Where a heavy vehicle's steered wheel pivots on its axle, this ring fills the gap above the axle's steel eye and stops the wheel from dropping when the axle is lifted or rebounds. The gap to the jaw above is nominally 10 mm but scatters by up to 0.9 mm either way; steel shims of 0.1 to 2 mm are chosen to leave 0.1 mm of end play in all. A 79.9 mm pin passes through the ring, a rubber dust seal is stretched over it and needs an outside diameter of 105 mm, and it sees up to 20 kN with slow swivelling of 30 degrees each way. The eye is bored to 85 mm for a bush that ends 0.5 mm below the eye's face. Grease reaches the ring from the bush below; 480 a year.

The ring slides on steel under a light load, slowly and with little grease. Phosphor bronze runs well there and spares the eye's machined face. I turn it from bronze tube, which wastes little material in the bore.

The bore is 80.2 mm, so it stays 0.15 mm clear of the pin all round. The ring rests on the eye only from the eye's 85 mm bore out to its own chamfer at 104 mm. That bearing area is 2,820 mm², and 20 kN presses with 7.1 MPa.

The thickness decides whether the shims can do their job. At 8.95 mm the nominal gap takes a shim of 1 mm, near the middle of the range, so the fitter can correct the gap by about 0.9 mm either way. One washer size then serves every axle. Half-millimetre chamfers keep the edges from cutting the seal as it is stretched on.

The part in build123d (millimetres):

```python
"""Thrust washer."""

from build123d import *

KINGPIN_D = 80
THRUST_D = 105
THRUST_T = 10
THRUST_BORE, THRUST_PLAY, KINGPIN_SHIM_T = KINGPIN_D + 0.2, 0.05, 1  # play at each ear; the shim is chosen to give it


def outline(corners, plane=Plane.XY):
    """A sketch through corners (x, y) or (x, y, radius)."""
    with BuildSketch() as sketch:
        Polygon(*[c[:2] for c in corners], align=None)
        for x, y, radius in (c for c in corners if len(c) == 3):
            fillet(sketch.vertices().sort_by_distance((x, y, 0))[0], radius)
    return plane * sketch.sketch


def chamfered(profile):
    """The points of a turned profile whose corners are (radius, z) or (radius, z, chamfer)."""
    points = []
    for before, corner, after in zip(profile[-1:] + profile, profile, profile[1:] + profile[:1]):
        at = Vector(corner[:2])
        ends = [at + (Vector(n[:2]) - at).normalized() * corner[2] for n in (before, after)] if len(corner) == 3 else [at]
        points += [(p.X, p.Y) for p in ends]
    return points


def half_section(profile):
    return outline(chamfered(profile), Plane.XZ)


def ring_profile(bore, diameter, length, edge=1):
    return [(bore / 2, 0, edge), (diameter / 2, 0, edge), (diameter / 2, length, edge), (bore / 2, length, edge)]


THRUST_WASHER = ring_profile(THRUST_BORE, THRUST_D, THRUST_T - THRUST_PLAY - KINGPIN_SHIM_T, 0.5)  # over the upper ear
profile = THRUST_WASHER

with BuildPart() as piece:
    revolve(half_section(profile), Axis.Z)

result = piece.part
```
